This is the right side wall of a raked bar screen below deck, in gritty raw water; six are needed a year. It runs 2300 mm from an end plate to the upper frame and is 600 mm deep. Positions are along from the lower end / up from the bottom edge. M16 bolts hold rack hangers (720, 800, 1660, 1740 / 60), a splice plate (2060, 2190 / 60, 400, 480; 12 mm dowels at 2125 / 60, 480) and a stop block (146.5, 191.5 / 270). M8 screws hold a seal outside (80 to 2080, every 500 / 540), and M6 screws cable clips inside (260 to 1940, every 560 / 40). Inside it carries ribs, two guide tracks 138 mm apart about 270 up, and a rail with its top at 592. A roller runs on that rail, 85 to 115 mm inward of the wall's outer face. The climbing drive loads the wall lengthwise with up to 21 kN, through a pin rack on the ribs, 74 mm inward of the wall's outer face and 143 up.

The wall must join many parts in line and leave the roller's lane open. I make it a channel, laser-cut and folded from 8 mm S235, with its flanges turned inward and an inside bend radius of 10 mm. The screw holes are cut in the flat, so their positions don't depend on marking out.

The flanges are 66 mm wide. That stops 19 mm short of the roller, and the upper one backs the rail. Strength is not the issue: 21 kN over more than 5000 mm² is under 5 MPa. The rack lies 65 mm inward of the channel's centroid and 157 mm below it, and that bending adds about 73 MPa at the lower flange's edge, if the bare channel takes it all. The sum is under 80 MPa, and S235 yields at 235. The 8 mm web gives the M8 seal screws one diameter of thread and the M6 clip screws more, so neither needs nuts. It also takes the welds of tracks and ribs.

The M16 holes are 17.5 mm, which lets the frame be lined up with its neighbour. The two 12 mm dowels, 420 mm apart, then fix that position. Their holes are left out of the flat, and are drilled and reamed through wall and splice plate together once the tracks are in line. The steel is painted after welding.

The model, in build123d:

```python
"""Lower frame right. The origin is at the upper end, in line with the web's outer face and 470 below the bottom edge; x points outward, y toward the upper frame, z from the bottom edge to the top.

The constants for places along the wall are 1500 more than the brief's, except SEAL_YS, which are the same as the brief's; those for heights are 470 more."""

from build123d import *

CLEAR = {6: 6.6, 8: 9, 10: 11, 12: 13.5, 16: 17.5, 18: 20, 20: 22}  # clearance holes
DOWEL_D = 12
TIE_YS = (40, *range(380, 3201, 470), 3600)
RACK_BEAM_YS = TIE_YS[1::2]
HANGER_Z = 530
HANGER_PITCH = 80
FRAME_T = 8
FRAME_R = 10
FRAME_FLANGE = 66
FRAME_Y0 = 1500
SPLICE_Y = 3800
FRAME_TOP, LOWER_BOTTOM = 1070, 470
SPLICE_YS = (3560, 3690)
SPLICE_ZS = (530, 870, 950)
SEAL_L = 2160
SEAL_YS, SEAL_BOLT_Z = range(80, SEAL_L, 500), 1010
TRAVEL = (-150, 6100)  # how far the climbing drive runs down and up from its drawn place; the lower end places the stop block
SHAFT_Y, SHAFT_Z, AXLE_Y = 2000, 740, 2870
STOP_BOLTS = (60, 105)
BUFFER_H = 30
GUIDE_D = 137
STOP_FACES = (SHAFT_Y + TRAVEL[0] - GUIDE_D / 2, AXLE_Y + TRAVEL[1] + GUIDE_D / 2)
SIGNAL_D = 6
CLIP_LEG = 10
FOOT_LEAD_Z, FOOT_CLIP_YS = 497, range(1760, 4001, 560)  # inside the web, under the ribs
BACK = (0, -1, 0)
ALONG_X = (0, 90, 0)
CUT = Mode.SUBTRACT
SIDES = (1, -1)


def clip_reach(d):
    """From a cable to the screw of its clip."""
    return d / 2 + CLIP_LEG


STOP_BOLT_YS = [[face + way * (BUFFER_H + u) for u in STOP_BOLTS] for face, way in zip(STOP_FACES, (-1, 1))]


def folded_section(line, t, r):
    """Sheet of thickness t that lies to the left of a line, bent at its corners to the inside radius r."""
    near = [Vector(*p) for p in line]
    normals = [Vector(a.Y - b.Y, b.X - a.X).normalized() for a, b in zip(near, near[1:])]
    far = [p + (a + b) * t / (1 + a.dot(b)) for p, a, b in zip(near, normals[:1] + normals, normals + normals[-1:])]
    with BuildSketch() as section:
        Polygon(*near, *far[::-1], align=None)
        for k in range(1, len(near) - 1):
            corners = (near[k], far[k]) if normals[k - 1].cross(normals[k]).Z > 0 else (far[k], near[k])
            for corner, radius in zip(corners, (r + t, r)):
                fillet(section.vertices().sort_by_distance(corner)[0], radius)
    return section.sketch


def frame_section(bottom):
    return Plane.XZ * folded_section(((-FRAME_FLANGE, bottom), (0, bottom), (0, FRAME_TOP), (-FRAME_FLANGE, FRAME_TOP)), FRAME_T, FRAME_R)


HANGER_BOLTS = [(y + k * HANGER_PITCH / 2, HANGER_Z) for y in RACK_BEAM_YS[2:] for k in SIDES]
SPLICE_BOLTS, SPLICE_DOWELS = [(y, z) for y in SPLICE_YS for z in SPLICE_ZS], [(sum(SPLICE_YS) / 2, z) for z in SPLICE_ZS[::2]]
LOWER_WEB_HOLES = {
    CLEAR[16]: HANGER_BOLTS + SPLICE_BOLTS + [(y, SHAFT_Z) for y in STOP_BOLT_YS[0]],
    DOWEL_D: SPLICE_DOWELS,
    8: [(FRAME_Y0 + y, SEAL_BOLT_Z) for y in SEAL_YS],
    6: [(y, FOOT_LEAD_Z + clip_reach(SIGNAL_D)) for y in FOOT_CLIP_YS if y < SPLICE_Y],
}

with BuildPart() as frame:
    extrude(frame_section(LOWER_BOTTOM), SPLICE_Y - FRAME_Y0, dir=BACK)
    for d, places in LOWER_WEB_HOLES.items():
        with Locations(*[(0, y - SPLICE_Y, z) for y, z in places]):
            Cylinder(d / 2, 3 * FRAME_T, rotation=ALONG_X, mode=CUT)

result = frame.part
```
